- The visible top half of a seat belt buckle's housing. It keeps dirt out and the inner pieces in place, and carries no belt load.
- Datum: the plane where both halves meet (z), the button's front (x, negative to the rear) and the middle line (y).
- Lower half: from x -87 to -3.5, up to 50 mm wide. Inside its edge stands a lip, 1.1 mm thick and 1.5 mm high.
- Frame: walls from y 13.25 to 15.25, top at z 18 from x -57 to -31. To be held down.
- Spring bracket: top at z 17, x -61.7 to -57.9. To be held down.
- Button: face 30 mm wide, sliding 10 mm inward. Shoulders 32.6 mm wide stop against this piece at x -5.7. Its arms, y 15.6 to 17.9, top at z 16, need a guide above.
- Strap: 21 mm wide, top at z 1.3, leaving at the rear.
- Tongue: 3 mm thick, centred on z 0, entering at the front under the button. Up to 27 mm wide where it passes the front wall.
- The opened latch rises to z 17.6.
- Knocks, sun, rain. 50,000 a year.

Sun and knocks decide the material: ASA keeps its colour and toughness outdoors. It is moulded with a straight pull and walls of 2.2 mm.

The inside holds things by ribs alone, 1.2 mm thick. One across x -45 comes down to the frame's top at z 18, and one at x -59.8 to the bracket's at z 17. Two more run along the button's arms at z 16.2, leaving 0.2 mm to slide.

The front opening is 30.5 mm wide at the rim and, with its draft, 31.1 mm at the top. That leaves 0.3 mm or more beside the button's face on each side, and is still narrower than its shoulders, so the front wall is the button's stop. It runs back over the top as a notch, where the finger follows the button in. At the rear a notch 21.4 mm wide and 1.5 mm high clears the strap.

The rim is recessed for the lower half's lip with 0.05 mm of play, which lines the halves up for an ultrasonic weld. The land left outside the recess, 1.05 mm wide, meets a flat edge. A flat land there would give the melt nowhere to start, and the weld wouldn't hold reliably. So a pointed bead runs along it, 0.3 mm high, 0.6 mm wide at its foot and 0.05 mm at its tip. It melts until the halves meet, and its section of 0.1 mm² has room in the play round the lip, which is 0.13 mm². Two grooves and a sunken panel on top are 0.7 mm deep and leave 1.5 mm of wall.

The part in FreeCAD (millimetres):

```python
"""Upper cover."""

import math
import FreeCAD as App
import Part
from FreeCAD import Vector

DRAFT = 1
PLAY = 0.2
RIB_T = 1.2
COVER_WALL, COVER_FRONT, COVER_REAR, BODY_Y, BODY_R, HEAD_R, SEAM_H = 2.2, -3.5, -87, 24, 5.5, 4, 1.5
BEAD_W, BEAD_H, BEAD_TIP = 0.6, 0.3, 0.05
BODY_PLAN = [(COVER_REAR, 19, 6.5), (-50, BODY_Y, 220), (-20, 22)]
HEAD_PLAN = [(-34.5, 16.5, 6), (-23, 25.5, 8), (-9.5, 24, 8), (COVER_FRONT, 18.5, 5)]
BODY_SIDE = [(-95, -20), (-95, 14), (-52, 22.5, 130), (0, 20.5), (0, -20)]
HEAD_SIDE = [(-45, -20), (-45, 22.8), (-19, 22.8, 45), (5, 14), (5, -20)]
NOTCH = [(-17.5, 8, 5), (-6, 15.2, 3), (3, 15.2)]
GROOVE_XS, LINE_W, LINE_DEPTH, LINE_L, PANEL_X, PANEL_L, PANEL_W = (-58, -51), 1.2, 0.7, 39, -42.5, 12, 29
CH_FLOOR = -1.7
CH_TOP = 18
BRACKET_X = -57.9
BRACKET_T = 3.8
BRACKET_TOP = 17
UPPER_RIB_X = -45
ARM_RIB = (-42.5, -30)
FUNNEL_H = 2.5
STRAP_W = 21
STRAP_T = 3
ARM_IN = 15.6
ARM_TOP = 16


def mirrored(half):
    """The corners of an outline that is symmetric about its first axis."""
    return [*half, *((u, -v, *r) for u, v, *r in reversed(half))]


def outline(corners, inset=0, z=0):
    """A wire round convex, clockwise corners that may carry a radius, drawn inset within itself."""
    points = [Vector(u, v, z) for u, v, *_ in corners]
    ways = [(b - a).normalize() for a, b in zip(points, points[1:] + points[:1])]
    bends = []
    for i, (u, v, *radius) in enumerate(corners):
        before, after = ways[i - 1], ways[i]
        along = before + after
        point = points[i] + Vector(along.y, -along.x, 0) * (inset / (1 + before.dot(after)))
        if radius:
            r = radius[0] - inset
            half_turn = before.getAngle(after) / 2
            reach = r * math.tan(half_turn)
            middle = point + (after - before).normalize() * (r / math.cos(half_turn) - r)
            bends.append((point - before * reach, middle, point + after * reach))
        else:
            bends.append((point,))

    edges = []
    last = bends[-1][-1]
    for bend in bends:
        edges.append(Part.LineSegment(last, bend[0]).toShape())
        if len(bend) == 3:
            edges.append(Part.Arc(*bend).toShape())
        last = bend[-1]
    return Part.Wire(edges)


def drafted(corners, inset, z, height, taper):
    """A solid that stands on an outline at z and narrows upwards by the taper in degrees."""
    top_inset = inset + height * math.tan(math.radians(taper))
    return Part.makeLoft(
        [outline(corners, inset, z), outline(corners, top_inset, z + height)], True, True
    )


def cover_lobe(plan, side, radius, inset):
    """A drafted plan, cut to its side view and rounded along the top."""
    side_view = Part.Face(outline(side, inset)).rotated(Vector(0, 0, 0), Vector(1, 0, 0), 90)
    side_view = side_view.translated(Vector(0, -70, 0)).extrude(Vector(0, 140, 0))
    lobe = drafted(mirrored(plan), inset, 0, 25, DRAFT).common(side_view)
    crown = [e for e in lobe.Edges if e.BoundBox.ZMin > 1]
    edges = [
        e
        for e in crown
        if abs(e.CenterOfMass.y) > 1
        or e.CenterOfMass.x < COVER_REAR + 3
        or e.CenterOfMass.x > COVER_FRONT - 3
    ]
    return lobe.makeFillet(radius - inset, edges)


def cover_body(inset=0):
    """The upper half of the buckle's outside, or the room that lies inset within it."""
    body = cover_lobe(BODY_PLAN, BODY_SIDE, BODY_R, inset)
    return body.fuse(cover_lobe(HEAD_PLAN, HEAD_SIDE, HEAD_R, inset))


def cover_seam(play):
    """The room for the lower half's lip, larger by the play, to be cut from the rim."""
    body, head = (
        Part.Face(outline(mirrored(plan), COVER_WALL / 2 - play)).extrude(Vector(0, 0, SEAM_H + play))
        for plan in (BODY_PLAN, HEAD_PLAN)
    )
    return body.fuse(head)


def bead_flank(side):
    """The room within the weld bead's outer (1) or inner (-1) flank, from its tip up to the rim."""
    slope = math.degrees(math.atan((BEAD_W - BEAD_TIP) / 2 / BEAD_H))
    body, head = (
        drafted(mirrored(plan), COVER_WALL / 4 - side * BEAD_TIP / 2, -BEAD_H, BEAD_H, -side * slope)
        for plan in (BODY_PLAN, HEAD_PLAN)
    )
    return body.fuse(head)


def cover_notch():
    """The opening for button and tongue."""
    low = CH_FLOOR - FUNNEL_H
    return drafted(mirrored(NOTCH), 0, low, 29, -DRAFT)


def cover_slot():
    """The opening for the strap."""
    length, width, height = 3 * COVER_WALL, STRAP_W + 2 * PLAY, STRAP_T + 2 * PLAY
    corner = Vector(COVER_REAR - length / 2, -width / 2, CH_FLOOR + STRAP_T / 2 - height / 2)
    return Part.makeBox(length, width, height, corner)


def rib(x, y, z, length, width, height):
    """A rib that narrows with draft from the roof down to its free edge at z."""
    corners = [
        (x - length / 2, y - width / 2),
        (x - length / 2, y + width / 2),
        (x + length / 2, y + width / 2),
        (x + length / 2, y - width / 2),
    ]
    return drafted(corners, 0, z, height, -DRAFT)


# two lines and a sunken panel
panel = Part.makeBox(PANEL_L, PANEL_W, 10, Vector(PANEL_X - PANEL_L / 2, -PANEL_W / 2, CH_TOP))
panel = panel.makeFillet(1.5, [e for e in panel.Edges if e.BoundBox.ZLength > 5])
lines = [
    Part.makeBox(LINE_W, LINE_L, 10, Vector(x - LINE_W / 2, -LINE_L / 2, CH_TOP)) for x in GROOVE_XS
]
grooves = panel.multiFuse(lines).cut(cover_body(LINE_DEPTH))

# ribs hold frame, bracket and button down
arm_x, arm_l = sum(ARM_RIB) / 2, ARM_RIB[1] - ARM_RIB[0]
ribs = (
    rib(UPPER_RIB_X, 0, CH_TOP, RIB_T, 2 * BODY_Y, 8)
    .fuse(rib(BRACKET_X - BRACKET_T / 2, 0, BRACKET_TOP, RIB_T, 2 * BODY_Y, 8))
    .fuse(rib(arm_x, ARM_IN + 1, ARM_TOP + PLAY, arm_l, RIB_T, 10))
    .fuse(rib(arm_x, -ARM_IN - 1, ARM_TOP + PLAY, arm_l, RIB_T, 10))
    .common(cover_body(COVER_WALL / 2))
)

# a pointed bead along the rim, which melts to start the weld
bead = bead_flank(1).cut(bead_flank(-1))

cover = (
    cover_body()
    .cut(grooves)
    .cut(cover_body(COVER_WALL))
    .cut(cover_seam(0.05))
    .fuse(bead)
    .cut(cover_notch())
    .cut(cover_slot())
    .fuse(ribs)
    .removeSplitter()
)

result = cover
Part.show(result)
```
